On the pale half of a folding wooden box sits a plate that carries the clasp's stud. It goes on the outer face of a pine rail 9 mm thick and 21 mm from rim to bottom edge.

From the rim, the stud's centre is 5.5 mm down. The stud is 6 mm across, with a 2.5 mm tail that is riveted over to a 3.5 mm, 90 degree cone. The plate must lie flat on the wood, so nothing may stand out behind it. A hasp 14.5 mm wide drops over the stud, and its heel comes to rest on the plate 11.7 mm below the rim, 0.8 mm off the rail. When someone tugs at the box the stud pulls toward the rim with 50 N, up to 3.6 mm off the wood. 30,000 a year; brass look, low price.

Two things have to land on this plate, the stud and the hasp's heel, and they set its height: 10 mm, from 2 to 12 mm below the rim. It is 0.8 mm mild steel, which puts its face where the heel expects it, blanked flat in a progressive die and brass plated.

The stud's hole is 2.6 mm, 1.5 mm off the plate's middle toward the rim. It is countersunk to 3.5 mm from behind, so the riveted tail ends flush and the plate lies flat on the rail.

Two truss-head screws hold it, through 2.3 mm holes 21 mm apart. Their 4.9 mm heads then stay 0.8 mm clear of the hasp on each side, and each carries 25 N of the tug. That pitch makes the plate 28 mm long. The corners are rounded to 3 mm for the hand.

The part in OpenSCAD (millimetres):

```openscad
// Catch. The origin is the middle of its back, 7 mm below the rim; +Y points to the rim, +Z away from the rail.

$fn = 96;

TRUSS_HOLE = 2.3;
FITTING_L = 28;
FITTING_R = 3;
PLATE_T = 0.8;
// the screws: their distance apart, and down from the rim
FITTING_PITCH = 21;
FITTING_DROP = 7;
STUD_DROP = 5.5;
CATCH_H = 10;
TAIL_HOLE = 2.6;
TAIL_SINK = 3.5;

eps = 0.01;

module catch() {
    difference() {
        linear_extrude(PLATE_T)
            offset(r = FITTING_R)
                square([FITTING_L - 2 * FITTING_R, CATCH_H - 2 * FITTING_R], center = true);

        for (x = [-FITTING_PITCH / 2, FITTING_PITCH / 2])
            translate([x, 0, -eps])
                cylinder(h = PLATE_T + 2 * eps, d = TRUSS_HOLE);

        translate([0, FITTING_DROP - STUD_DROP, -eps]) {
            cylinder(h = PLATE_T + 2 * eps, d = TAIL_HOLE);
            // 90 degree countersink, open to the back
            cylinder(h = TAIL_SINK / 2 + eps, r1 = TAIL_SINK / 2 + eps, r2 = 0);
        }
    }
}

catch();
```
